Forty thousand of these a year go on the controls of a floor effects unit, ten to a unit, each turned with two fingers through 300 degrees and read from standing height. It fits a slit 6 mm shaft with 18 splines that ends 10 mm above the panel. Around the shaft, a 7 mm bush reaches 3 mm up, and a nut 10 mm across flats on an 11 mm washer reaches 2.5 mm. Shoes pass overhead, so nothing may stand more than 13 mm above the panel. The next shaft is about 30 mm away. It must go on by hand, without tools, and stay on in a gig bag.

A push fit on the slit shaft needs no screw, and at 40,000 a year a mould is easily paid for. The material is ABS.

The splined bore is 5.8 mm at the mouth and, with its draft, some 0.15 mm less at the end, so it squeezes the shaft by 0.2 mm, rising to about 0.35 mm at the tip, and holds by the shaft's own spring. It is 6.9 mm deep: the shaft's tip meets its end with the knob 3.1 mm above the panel, 0.6 mm over the nut. A cone at the mouth, 8 mm wide, guides the shaft in and gives room over the bush.

The knob is 10.8 mm across and 8.8 mm high, so it tops out at 11.9 mm and leaves some 20 mm for fingers. Thirty-one flutes, about 0.2 mm deep, give grip on the upper part and open towards the top, so they release along the pull. An index groove runs up the side and across the crown, to be seen from above. Bare, the groove is too faint to read from standing height: it is under 0.8 mm wide and as black as the rest of the knob. So it is filled with white paint along its whole length. At its narrowest, on the crown, the white line is still 0.5 mm wide; from 1.6 m that is 0.5 / 1600 rad, or 1.1 minutes of arc, and a good eye resolves about 1. The paint, an acrylic that suits ABS, is run in after moulding, and the surplus is wiped off along the groove, as the nearest flutes lie only 0.3 mm to either side. In the groove, fingers hardly rub it. The sides have 2 degrees of draft, the bore 0.6.

CAD program (FreeCAD, mm):

```python
"""Knob, crown up. Its underside lies at z = 0, 3.1 mm above the panel; TOP (the panel), CEILING and POT_SEAT are heights above the floor."""

import math

import FreeCAD as App
import Part
from FreeCAD import Vector

HEIGHT = 47
SHEET = 1.5
FOOT_H = 3.5
WASHER = 0.5
TOP = FOOT_H + HEIGHT
CEILING = TOP - SHEET
KNOB_D, KNOB_H, KNOB_CROWN, KNOB_GAP, KNOB_DRAFT = 10.8, 8.8, 0.7, 3.1, 2
FLUTES, FLUTE_H, INDEX = 32, 5.2, 0.55
SHAFT_D, SHAFT_L, SPLINES, KNOB_GRIP = 6, 12, 18, 0.2  # slit and knurled 6 mm potentiometer shaft
BUSH_D = 7
POT_SEAT = CEILING - WASHER
KNOB_BORE, BORE_DRAFT = POT_SEAT + SHAFT_L - TOP - KNOB_GAP, 0.6

O = Vector(0, 0, 0)
X = Vector(1, 0, 0)
Y = Vector(0, 1, 0)
Z = Vector(0, 0, 1)


def knurl(d, bottom, top, draft):
    # the outline has its full size at z = 0 and shrinks upwards, rounded about its inner corners
    a = math.pi / SPLINES
    corner = Vector((d / 2 - 0.3) * math.cos(a), (d / 2 - 0.3) * math.sin(a), 0)
    half = math.atan2(corner.y, d / 2 - corner.x)
    tips, ends = [], []
    for z in (bottom, top):
        inset = z * math.tan(math.radians(draft))
        tips.append(Vector(d / 2 - inset / math.sin(half), 0, z))
        ends.append(Vector(corner.x - inset * math.sin(half), corner.y - inset * math.cos(half), z))

    flank = Part.Face(Part.makePolygon([tips[0], ends[0], ends[1], tips[1], tips[0]]))
    sweep = 180 - 2 * math.degrees(half + a)
    rounding = Part.makeLine(ends[0], ends[1]).revolve(corner, Vector(0, 0, -1), sweep)
    tooth = [flank.mirror(O, Y), flank, rounding]
    faces = [f.rotated(O, Z, k * 360 / SPLINES) for k in range(SPLINES) for f in tooth]

    caps = []
    for z in (bottom, top):
        edges = [e for f in faces for e in f.Edges if abs(e.CenterOfMass.z - z) < 1e-4]
        caps.append(Part.Face(Part.Wire(Part.sortEdges(edges)[0])))
    return Part.Solid(Part.Shell(faces + caps))


rim_r = KNOB_D / 2 - (KNOB_H - KNOB_CROWN) * math.tan(math.radians(KNOB_DRAFT))
rim = Vector(rim_r, 0, KNOB_H - KNOB_CROWN)
crown_r = (rim_r**2 + KNOB_CROWN**2) / (2 * KNOB_CROWN)
mid = math.asin(rim_r / crown_r) / 2
crown_mid = Vector(crown_r * math.sin(mid), 0, KNOB_H - crown_r * (1 - math.cos(mid)))
apex = Vector(0, 0, KNOB_H)
foot = Vector(KNOB_D / 2, 0, 0)
profile = Part.Wire([
    Part.makeLine(O, apex),
    Part.Arc(apex, crown_mid, rim).toShape(),
    Part.makeLine(rim, foot),
    Part.makeLine(foot, O),
])
knob = Part.Face(profile).revolve(O, Z, 360)

step = 360 / FLUTES
flute = Part.makeCone(0.28, 0.4, FLUTE_H, Vector(KNOB_D / 2 - 0.1, 0, KNOB_H - FLUTE_H))
flutes = [flute.rotated(O, Z, k * step) for k in range(1, FLUTES)]
knob = knob.cut(flutes)

# index line, up the side and across the top, filled with white paint after moulding
side_line = Part.makeBox(INDEX, INDEX, 3 * KNOB_H, Vector(-INDEX / 2, -INDEX / 2, -1.5 * KNOB_H))
side_line = side_line.rotated(O, Z, 45).rotated(O, Y, -KNOB_DRAFT)
side_line = side_line.translated(Vector(KNOB_D / 2, 0, 0))
top_line = Part.makeBox(KNOB_D - 2, INDEX, INDEX, Vector(-(KNOB_D - 2) / 2, -INDEX / 2, -INDEX / 2))
top_line = top_line.rotated(O, X, 45).rotated(O, Y, 9)
top_line = top_line.translated(Vector(KNOB_D / 2, 0, KNOB_H - KNOB_CROWN + 0.1))
knob = knob.cut(side_line).cut(top_line)

# bore, and a lead-in with room for the bush
bore = knurl(SHAFT_D - KNOB_GRIP, 0.5, KNOB_BORE, BORE_DRAFT)  # starts within the lead-in
lead_in = Part.makeCone(BUSH_D / 2 + 0.5, SHAFT_D / 2 - 0.6, 1.4)
knob = knob.cut(bore).cut(lead_in)

result = knob
Part.show(result)
```
